We need a small bright dial by which the user sets the stylus force, from nothing to full, in 230° of turn. 50,000 a year.

Its axle is the arm's tilt axis; distances run along it from the arm's upright axis. A fixed 2.5 mm stem carries it. The arm's block ends at 10.0 mm and the gimbal's post begins at 17.3 mm. The post tapers upward and is 10.2 mm wide at 7 mm below the axis. It reaches from far below the axis to 6 mm above it, and can serve as the end stop. The arm's tube slants out of the block past the dial, at 28° to the dial's face: at 10.5 mm its near side is 13.0 mm from the axis, and further along it lies farther off.

A wound spring lies between 11.2 and 14.9 mm, 15.5 mm across its coils. Its outer leg, of 0.5 mm wire, runs parallel to the axis at 7.5 mm radius, and the dial must turn it. It pushes back with up to 9 N·mm. A 6 mm foam pad, whose top lies 11.5 mm below the axis at 13.6 mm, should keep the dial from creeping.

The dial has to hide the spring, so I make it a cup that opens toward the arm. It is 25 mm across and 6.7 mm wide, with a rim about 2 mm thick and a 1.6 mm web. The coils lie between hub and rim, and the leg passes through a 1 mm hole in the web. The rim's open edge stands at 10.5 mm, where it clears the arm's slanting tube by 0.5 mm × sin 28°, or 0.2 mm. That is too little. With the dial pushed in until its hub stops it, less than 0.1 mm is left, and the 0.2 mm of play in the 7 mm long bore lets the rim lean in by up to 0.35 mm more. It can then rub on the tube and upset the stylus force. So the rim's open edge must be cut back by 0.5 mm, to 11.0 mm, with the hub left as it is. That leaves nearly 0.2 mm at worst and still covers the spring; the clearance is to be checked on the first arms.

With a radius of 12.5 mm the rim squeezes the foam by 1 mm. To hold 9 N·mm the pad must give 0.7 N of friction; that is to be tested.

A curved rib on the outer face, 1.5 mm high at 9.3 mm radius, runs beside the post. It covers about 61° and meets the post's sides at both ends, which leaves 230°. Eleven fine notches, 23° apart, mark that range.

It is moulded in ABS, which takes chrome plating well, and all features draw in the line of the axis. The 2.7 mm bore leaves room for the plating on the 2.5 mm stem.

The model, in OpenSCAD:

```openscad
/*
Force dial. z = 0 is the rim's open edge, 10.5 mm from the arm's upright axis.

+Z points away from that axis, and -X points up when the dial stands at 0 in DIAL_TURN.
*/

$fn = 96;
eps = 0.01;

STEM = 2.5;
DIAL_D = 25;
DIAL_W = 6.7;
DIAL_TURN = [-90, 140];
DIAL_RIB_R = 9.3;
DIAL_RIB_GAP = 39.6;
COIL_R = 7.5;
LEG_HOLE = 1;

r = DIAL_D / 2;

function polar(radius, angle, at = [0, 0]) = at + radius * [cos(angle), sin(angle)];

// Leaves out the end point, where the next arc starts.
function arc(radius, from, to, at = [0, 0], steps = 48) =
    [for (i = [0 : steps - 1]) polar(radius, from + (to - from) * i / steps, at)];

module body() {
    rotate_extrude()
        polygon([
            [STEM / 2 + 0.1, -0.35], [1.9, -0.35], [3, 0.5], [3.1, DIAL_W - 1.6],
            [r - 2, DIAL_W - 1.6], [r - 1.8, 0], [r, 0], [r - 0.1, DIAL_W - 1],
            [r - 1.5, DIAL_W], [STEM / 2 + 0.1, DIAL_W],
        ]);
}

module notches() {
    turn = DIAL_TURN[1] - DIAL_TURN[0];
    steps = floor(turn / 23);
    for (i = [0 : steps])
        rotate(180 - DIAL_TURN[1] + i * turn / steps)
            translate([r - 0.3, -0.25, 2.8])
                cube([0.3, 0.5, DIAL_W - 2.8]);
}

module rib() {
    first = DIAL_RIB_GAP - DIAL_TURN[0];
    last = 360 - DIAL_RIB_GAP - DIAL_TURN[1];
    rib_r = 1.6 / 2;
    translate([0, 0, DIAL_W - eps])
        linear_extrude(1.5 + eps)
            polygon(concat(
                arc(DIAL_RIB_R + rib_r, first, last),
                arc(rib_r, last, last + 180, polar(DIAL_RIB_R, last)),
                arc(DIAL_RIB_R - rib_r, last, first),
                arc(rib_r, first - 180, first, polar(DIAL_RIB_R, first))
            ));
}

module leg_hole() {
    translate([-COIL_R, 0, 0])
        cylinder(d = LEG_HOLE, h = DIAL_W + eps);
}

difference() {
    union() {
        difference() {
            body();
            notches();
        }
        rib();
    }
    leg_hole();
}
```
